Between the steel tube of a torque wrench and its plastic handle, 14 mm of bare core would show. This part covers it and steadies the front of the handle. Distances count from the handle's front face, backward positive.

- Core: 26 mm in diameter, running right through.
- Tube: its end face stands at -14 and is 28.5 mm across.
- Handle: two shells that meet in a seam, together about 33.7 mm across at 0, with a 30.2 mm bore that is free for 6 mm. Their noses must not be squeezed inward.
- It is slid on from behind before the handle.
- No working load; it takes knocks and the push of a hand against the handle's front.
- Grease, dust and wet hands.
- 3,000 are needed each year.

With no load to carry, this can be a plain moulding. PC-ABS takes knocks, and a ring without side openings comes out of a simple mould along its axis.

Outside, it grows from 30.8 mm at the tube to 33.8 mm at the handle, so the hand meets no sharp ledge. The front edge has a 1 mm radius.

A spigot 5 mm long enters the handle's bore with 0.15 mm a side. It backs both shells from inside, so a knock can't push their noses in or out of line at the seam.

The bore clears the core by 0.15 mm a side, so it slides on by hand. It opens a little toward the spigot's end, and the spigot narrows by 0.1 mm a side, which helps both the mould and the fitting. Trapped between tube and handle, it needs no fastening.

CAD program (CadQuery, mm):

```python
"""Collar."""

import cadquery as cq

TUBE_END = 924
CORE_D = 26
HANDLE_X = 938
HANDLE_L = 248
GRIP_L = HANDLE_L - 0.8  # the grip stops 0.8 short of the core's rear end, as room to grow
LOWER_END = 134
GAP = 0.15
ROOM_X = 22
SPIGOT_L = 5
BORE_ROWS = [(0, 15.1), (ROOM_X, 14.8), (LOWER_END, 14.8), (146, 14.5), (160, 13.6), (190, 13.3), (GRIP_L, 13.85)]  # x, radius

front, bore, spigot = TUBE_END - HANDLE_X, CORE_D / 2 + GAP, BORE_ROWS[0][1] - GAP
collar = (
    cq.Workplane("XZ")
    .polyline([(front, bore), (front, 15.4), (0, 16.9), (0, spigot), (SPIGOT_L, spigot - 0.1), (SPIGOT_L, bore + 0.2)])
    .close()
    .revolve(360, (0, 0, 0), (1, 0, 0))
    .faces("<X")
    .edges(cq.selectors.RadiusNthSelector(-1))
    .fillet(1)
)

result = collar
```
